The first reduction after the motor in a floor robot's wheel drive, in a greased and closed case. Heights are from the case's reference face.

- Driven by a brass pinion: module 0.5, 12 teeth, profile shift +0.3, from 2.3 to 6.1 mm high, 10 mm away.
- Drives a nylon wheel: module 0.5, 35 teeth, shift −0.3, from 6.4 to 10.8 mm high, 12.25 mm away.
- Ratio from the motor to this part: 28:12. Pressure angle 20°.
- Turns on a fixed 2 mm steel pin, between faces at 2.25 and 10.95 mm.
- The motor runs at 5,000 rpm in both directions. Its torque is limited to 9.4 mN m.
- Two in each robot, so 400,000 a year.

The centre distances settle the teeth: 28 on the driven side, and 14 on the driving side to suit the 35-tooth wheel. Fourteen teeth would be undercut at 20°, so they are shifted by +0.3 modules. The 28 are shifted by −0.3, which cancels the brass pinion's shift and keeps the 10 mm centres.

At the torque limit the part carries 9.4 × 28/12 = 22 mN m, or 6.3 N on the small teeth. Over 4.4 mm of shared width that is roughly 9 MPa at the root, low for acetal. Acetal also runs well against both brass and nylon.

The large wheel is 3.5 mm wide. The small teeth run on from its face to 10.8 mm, so there is no weak neck. The 2.15 mm bore leaves 0.15 mm on the pin, and each end has 0.15 mm of play. Both sets are moulded as one piece, which keeps them in line with no joint to slip.

The part in CadQuery (millimetres):

```python
"""First gear."""

import math
import cadquery as cq

LEAD_IN = 0.3
PRESSURE_ANGLE = 20
BACKLASH = 0.2  # modules, half on each wheel
PINION_SHIFT = 0.3  # modules; the mating wheel takes it back


def polar(radius, angle):
    return radius * math.cos(math.radians(angle)), radius * math.sin(math.radians(angle))


WHEEL_STAGES = [(0.5, 12, 28), (0.5, 14, 35), (0.5, 14, 46), (0.6, 14, 42)]  # module, pinion, wheel
INNER_GEARS, OUTER_GEARS = (2.4, 5.9), (6.4, 10.8)
GEAR_PIN_D = 2
RUNNING = 0.15


def spur(module, count, shift, start, end):
    """An involute spur gear from start to end with a tooth on +x; each flank is one arc."""
    pitch, slope = module * count / 2, math.radians(PRESSURE_ANGLE)
    base, tip, root = pitch * math.cos(slope), pitch + module * (1 + shift), pitch - module * (1.25 - shift)
    half = (math.pi / 2 + 2 * shift * math.tan(slope) - BACKLASH / 2) / count + math.tan(slope) - slope
    flank = [(r, math.degrees(half - math.tan(math.acos(base / r)) + math.acos(base / r))) for r in (base, (base + tip) / 2, tip)]
    foot = flank[0][1]
    profile = cq.Workplane("XY", origin=(0, 0, start)).moveTo(*polar(base, -foot))
    for k in range(count):
        turn, following = 360 * k / count, 360 * (k + 1) / count
        rising, falling = [polar(r, turn - a) for r, a in flank], [polar(r, turn + a) for r, a in reversed(flank)]
        profile = (
            profile.threePointArc(rising[1], rising[2])
            .lineTo(*falling[0])
            .threePointArc(falling[1], falling[2])
            .lineTo(*polar(root, turn + foot))
            .lineTo(*polar(root, following - foot))
        )
        if k < count - 1:
            profile = profile.lineTo(*polar(base, following - foot))
    return profile.close().extrude(end - start)


wheel = WHEEL_STAGES[0]
wheel_at = INNER_GEARS
pinion = WHEEL_STAGES[1]
pinion_at = OUTER_GEARS

gear = spur(wheel[0], wheel[2], -PINION_SHIFT, *wheel_at).union(
    spur(pinion[0], pinion[1], PINION_SHIFT, wheel_at[1], pinion_at[1])
)

# Round hole with a lead-in chamfer at its mouth
r, mouth, end = (GEAR_PIN_D + RUNNING) / 2, wheel_at[0], pinion_at[1]
bore = (
    cq.Workplane("XZ")
    .polyline([(0, mouth), (r + LEAD_IN, mouth), (r, mouth + LEAD_IN), (r, end), (0, end)])
    .close()
    .revolve(360, (0, 0), (0, 1))
)

result = gear.cut(bore)
```
